This small gear turns a thruster pod through ±90° by driving a phosphor-bronze wheel of 40 teeth, module 1.5, 20° pressure angle and 8 mm width, on centres of 48 mm. It sits on an 11 mm stainless shaft with a 4 mm wide key standing 1.5 mm proud, between a shim and a circlip 8 mm apart, in a pocket of 43 mm diameter that is open to the sea. The shaft brings up to 3.6 N m at 10 rpm in both directions, and 48 gears are needed a year.

The centres settle the tooth count: 2 × 48 / 1.5 − 40 = 24. The tip circle is then 39 mm, which leaves 2 mm all round in the pocket.

At the 18 mm pitch radius, 3.6 N m make a tooth force of 200 N. Over an 8 mm face that is 200 / (8 × 1.5 × 0.34) = 49 MPa at the root, low for 316 stainless. Stainless also matches the shaft and runs well against the bronze wheel, where two stainless gears could gall.

The blank is turned and reamed to 11 mm, the keyway is broached, and the teeth are hobbed on that bore so that they run true to it. The keyway is cut 1.8 mm deep, which clears the key by 0.3 mm and leaves 8.8 mm up to the tooth roots. Each tooth is 0.1 mm thin, for backlash.

The model, in CadQuery:

```python
"""Tilt pinion."""

from math import acos, cos, degrees, pi, radians, sin, tan
import cadquery as cq

TILT_MODULE = 1.5
PINION_TEETH = 24
GEAR_Z = (1.2, 9.2)
BACKLASH = 0.1
SERVO_SEAT = 11
KEY = (4, 4, 8)
KEY_HUB = 1.8


def polar(r, angle):
    return (r * cos(radians(angle)), r * sin(radians(angle)))


def teeth(module, count, start, stop):
    """A spur gear's disc with 20 degree involute teeth, the first on +x."""
    pitch, base = module * count / 2, module * count / 2 * cos(radians(20))
    tip, root = pitch + module, pitch - 1.25 * module
    involute = lambda r: tan(acos(base / r)) - acos(base / r)
    half = lambda r: degrees((pi * module / 2 - BACKLASH) / (2 * pitch) + involute(pitch) - involute(max(r, base)))
    radii = [root + (tip - root) * k / 5 for k in range(6)]
    outline = cq.Workplane("XY", origin=(0, 0, start)).moveTo(*polar(root, -half(root)))
    for k in range(count):
        at, after = 360 * k / count, 360 * (k + 1) / count
        outline = (
            outline
            .spline([polar(r, at - half(r)) for r in radii[1:]], includeCurrent=True)
            .threePointArc(polar(tip, at), polar(tip, at + half(tip)))
            .spline([polar(r, at + half(r)) for r in reversed(radii[:-1])], includeCurrent=True)
            .threePointArc(polar(root, (at + after) / 2), polar(root, after - half(root)))
        )
    return outline.close().extrude(stop - start)


count = PINION_TEETH
bore = SERVO_SEAT
width = GEAR_Z[1] - GEAR_Z[0]

base_plane = cq.Workplane("XY", origin=(0, 0, GEAR_Z[0]))
shaft = base_plane.circle(bore / 2).extrude(width)
keyway = base_plane.box(bore / 2 + KEY_HUB, KEY[0], width, centered=(False, True, False))

result = teeth(TILT_MODULE, count, *GEAR_Z).cut(shaft).cut(keyway)
```
